Drive has to travel along a slim arm, from a gearmotor to the axis on which the camera head pans. Those axes are 68 mm apart. The motor has an 18-tooth pinion, the head a 32-tooth gear, both module 0.8, 4 mm wide and of stainless steel. Design the gear that fills the gap, alone or repeated, on fixed 4 mm steel pins along the line between the axes.

The arm is 50 mm wide. Screws stand 19.5 mm to either side of that line, at 16 and 53 mm from the pan axis. Between the arm's floor and its cover there are 5 mm; the head's gear runs 0.5 mm above the floor, the pinion 0.3 mm. A clutch should slip at 0.6 N m at the head's gear. Movement is slow and occasional, in a sealed room. We build 120 crawlers a year; if you use two gears each, that makes 240.

Taking off the pinion's and the head gear's pitch radii leaves 68 - 7.2 - 12.8 = 48 mm. One idler would be 49.6 mm over its tips, nearly the arm's full width, and would run into the screws. Two equal ones have 24 mm pitch diameter: 30 teeth, 25.6 mm over the tips.

Tooth load is 0.6 N m / 12.8 mm = 47 N. Both meshes push an idler the same way, so its pin carries 94 N. On a bore 4 mm across and 4.5 mm long that is about 5 MPa, which plain brass on steel stands at this slow, rare movement. Brass also keeps stainless teeth from running on stainless. So I hob it from C360 bar and add no bush.

The teeth are 4 mm wide. An 8 mm boss, 0.5 mm high, lifts them level with the head's gear and rubs on the floor over a small face. Under the cover 0.5 mm stays free.

The part in FreeCAD (millimetres):

```python
"""Pan idler. Its origin is on the pin's axis, at the underside of the teeth, 0.5 above the arm's floor; z points to the cover."""

from math import acos, cos, degrees, radians, sin, tan
import FreeCAD as App
import Part
from FreeCAD import Vector

UP = Vector(0, 0, 1)
BACKLASH = 0.08  # times the module
FINE_MODULE = 0.8
PAN_IDLER_TEETH = 30
FINE_W = 4
PAN_WASHER = 0.5


def corners(profile):
    """A turned profile's points (diameter, height, and a chamfer if there is one) as points on the XZ plane."""
    points = [Vector(p[0] / 2, 0, p[1]) for p in profile]
    out = []
    for k, (given, p) in enumerate(zip(profile, points)):
        neighbours = (points[k - 1], points[(k + 1) % len(points)])
        out += [p + (q - p).normalize() * given[2] for q in neighbours] if len(given) > 2 else [p]
    return out


def half_section(profile):
    points = corners(profile)
    return Part.Face(Part.makePolygon(points + points[:1]))


def polar(r, angle):
    return Vector(r * cos(radians(angle)), r * sin(radians(angle)), 0)


def tip_d(module, teeth):
    return module * (teeth + 2)


def root_d(module, teeth):
    return module * (teeth - 2.5)


def tooth_gaps(module, teeth, start, width):
    """The gaps of a 20 degree involute gear, one of whose teeth lies on x."""
    pitch_r = module * teeth / 2
    base_r, root_r, out_r = pitch_r * cos(radians(20)), root_d(module, teeth) / 2, pitch_r + 1.05 * module
    involute = lambda r: degrees(tan(acos(base_r / r)) - acos(base_r / r))
    half_gap = lambda r: (90 + degrees(BACKLASH)) / teeth - involute(pitch_r) + involute(max(r, base_r))
    start_r = max(base_r, root_r)
    flank = [start_r, (start_r + out_r) / 2, out_r]
    tip = Vector(out_r + module / 4, 0, 0)
    edges = []
    for hand in (-1, 1):
        side = []
        if start_r > root_r:
            side += [Part.makeLine(polar(root_r, hand * half_gap(root_r)), polar(start_r, hand * half_gap(root_r)))]
        side += [Part.Arc(*[polar(r, hand * half_gap(r)) for r in flank]).toShape()]
        side += [Part.makeLine(polar(out_r, hand * half_gap(out_r)), tip)]
        edges += side if hand < 0 else side[::-1]
    edges += [Part.makeLine(polar(root_r, half_gap(root_r)), polar(root_r, -half_gap(root_r)))]
    gap = Part.Face(Part.Wire(edges)).extrude(UP * width)
    gap.translate(UP * start)
    return [gap.rotated(Vector(0, 0, 0), UP, (k + 0.5) * 360 / teeth) for k in range(teeth)]


PAN_IDLER = [(4.04, -PAN_WASHER), (8, -PAN_WASHER), (8, 0), (tip_d(FINE_MODULE, PAN_IDLER_TEETH), 0), (tip_d(FINE_MODULE, PAN_IDLER_TEETH), FINE_W), (4.04, FINE_W, 0.2)]

# The blank's seam lies in a gap, so that every tooth tip is one face
section = half_section(PAN_IDLER).rotated(Vector(0, 0, 0), UP, 180 / PAN_IDLER_TEETH)
gear = section.revolve(Vector(0, 0, 0), UP, 360)
gear = gear.cut(tooth_gaps(FINE_MODULE, PAN_IDLER_TEETH, 0, FINE_W))

result = gear
Part.show(result)
```
